- Soft end of a steel stop bolt; a metal block on a moving table runs into it at every outward stroke.
- Bolt end: flat, 12 mm across. In it is a pocket 7 mm in diameter and 4.5 mm deep, undercut to 8.2 mm from 2 mm down.
- Impact up to 0.24 J with 687 N of thrust behind it, then 687 N held. Peak force should stay near 2,000 N.
- Bolt and block must never touch.
- Replaceable by hand, without glue.
- Factory air, -10 to 60 °C.
- Yearly need: 3,000.

To hold the peak to 2,000 N the tip must give about 0.77 mm: ½ × 2,000 × 0.77 equals 0.24 J plus the work of the 687 N thrust. A polyurethane head 2.5 mm thick should allow that and keep the metal apart. Its stiffness has to be tested.

The head is 11 mm across, so at rest it lies within the bolt's 12 mm face. Polyurethane keeps its volume: squeezed by 0.77 mm, the head can bulge to about 13 mm, 11 × √(2.5 ÷ 1.73), and overhang the face. The test must also show whether the face's edge cuts the head. Its contact face is 10.4 mm, or 85 mm²: 8 MPa held and 24 MPa in a knock.

The stem reaches the pocket floor and shares the load with the head's rim. It is 7.3 mm, a light squeeze in the land, and an 8 mm bead snaps behind it.

A 3 mm hole, 4 mm deep from below, lets the bead fold inward when the tip is pushed in or pulled out. It also lets the moulding strip from its tool, which parts at the rim of the head.

CAD program (build123d, mm):

```python
"""Stop tip."""

from build123d import *

EDGE = 0.3  # broken edges
LEAD = 0.5  # the cored hole ends this far below the head
TIP_D, TIP_T, TIP_STEM, TIP_STEM_L = 11, 2.5, 7, 4.5  # the stem stands on its pocket's floor and shares the load
SQUEEZE, CORE_PIN = 0.3, 3  # polyurethane plugs: oversize in their pockets, cored hole
BEAD, BEAD_LEAD, BEAD_LAND, BEAD_PLAY = 0.5, 1, 2, 0.2  # each snaps behind its pocket's land with a bead
DOWN = (Align.CENTER, Align.CENTER, Align.MAX)
TO_BASE = (180, 0, 0)


def countersink(d, mouth):
    Cone(d / 2, mouth / 2, (mouth - d) / 2, align=DOWN, mode=Mode.SUBTRACT)


def plain_hole(d, depth, lead=0):
    Cylinder(d / 2, depth, align=DOWN, mode=Mode.SUBTRACT)
    if lead:
        countersink(d, d + 2 * lead)


def plug_stem(d, length):
    """(radius, z) of a plug under z = 0: lead-in, bead and stem."""
    r, crest, neck = (d + SQUEEZE) / 2, d / 2 + BEAD, -BEAD_LAND - BEAD_PLAY
    return [(0, -length), (d / 2 - EDGE, -length), (crest, BEAD_LEAD - length), (crest, neck), (r, neck), (r, 0)]


def outline(points, plane=Plane.XZ):
    """A closed sketch through points; in the default plane they are (radius, z) of a turned piece."""
    with BuildSketch(plane, mode=Mode.PRIVATE) as sketch:
        with BuildLine():
            Polyline(*points, close=True)
        make_face()
    return sketch.sketch


r = TIP_D / 2
with BuildPart() as tip:
    revolve(outline([*plug_stem(TIP_STEM, TIP_STEM_L), (r, 0), (r, TIP_T - EDGE), (r - EDGE, TIP_T), (0, TIP_T)]), Axis.Z)
    with Locations(Location((0, 0, -TIP_STEM_L), TO_BASE)):
        plain_hole(CORE_PIN, TIP_STEM_L - LEAD)

result = tip.part
```
